A drone's battery is a soft, shrink-wrapped pack, 132 wide, 215 long and 70 high, of 4.2 kg. The crew slides it in from the front and straps it down. Two runners carry it on a sheet-metal deck, 58 mm either side of its centreline.

Each runner must:

- let the pack slide without cutting its wrap;
- keep the pack from sliding forward at 3 g, which is 62 N a runner, even if the strap is slack;
- release the pack when its front is lifted by no more than 7 mm;
- fit deck holes of 3.4 mm, which lie 7.5 and 182.5 mm behind the pack's front face. The deck ends 4.5 mm ahead of that face;
- stay within 20 mm ahead of the pack and within 15 mm of width;
- leave nothing hard standing up under the pack.

Temperature is 0 to 40 °C. 80 a year.

The runner is a low rail with a catch at its front end. Nylon slides well on shrink wrap and does not cut it as a sheet-metal edge would, and printing in PA12 powder gives the catch and countersinks in one step.

The rail is 10 mm wide and 4 mm thick. That is thick enough to sink an M3 countersunk head 0.3 mm below the surface and still keep 2 mm under the countersink.

The toe stands 6 mm above the rail, within the 7 mm of lift allowed, and 2 mm ahead of the pack so that the pack drops behind it freely. Its front is a ramp, up which the pack slides on its way in. Its rear face is upright and holds the pack. The toe's front and rear upper edges are rounded to 1 mm, because the pack's underside drags over the rear one with up to 21 N a runner, and a sharp edge there can cut the wrap. That leaves 5 mm of upright face to hold the pack.

At its root the toe is about 11 mm long. With 62 N at its tip the bending stress there is below 2 MPa. The 4 mm rail behind it is the weakest place: 62 N acts up to 7 mm above its middle, where the toe's rounding begins, which gives about 16 MPa, and the nylon bears that. The rail ends 1.5 mm short of the pack's rear.

The part in CadQuery (millimetres):

```python
"""Battery runner. The pack slides in over the toe and drops behind it, where the strap keeps it down.
The origin is on the deck's upper face, 137.5 behind the pack's front face; y points to the rear, z up."""

import cadquery as cq

M3_CLEAR = 3.4
SUNK_HEAD, SUNK_BY = 6.72, 0.3  # ISO 10642 M3
BATTERY_L = 215
BATTERY_Y = -30
RUNNER_T = 4
RUNNER_W = 10
RUNNER_Y = (-152, 76)
RUNNER_SCREW_Y = (-130, 45)
TOE_H = 6
TOE_PLAY = 2
TOE_ROUND = 1  # the pack's wrap drags over the toe

(front, rear), toe, top = RUNNER_Y, BATTERY_Y - BATTERY_L / 2 - TOE_PLAY, RUNNER_T + TOE_H
runner = (
    cq.Workplane("YZ")
    .polyline([(front, 0), (rear, 0), (rear, RUNNER_T), (toe, RUNNER_T), (toe, top), (toe - 5, top), (front, RUNNER_T - 1)])
    .close()
    .extrude(RUNNER_W / 2, both=True)
    .edges("|X and >Z")
    .fillet(TOE_ROUND)
    .copyWorkplane(cq.Workplane("XY", origin=(0, 0, RUNNER_T)))
    .pushPoints([(0, y) for y in RUNNER_SCREW_Y])
    .cskHole(M3_CLEAR, SUNK_HEAD + 2 * SUNK_BY, 90)
)

result = runner
```
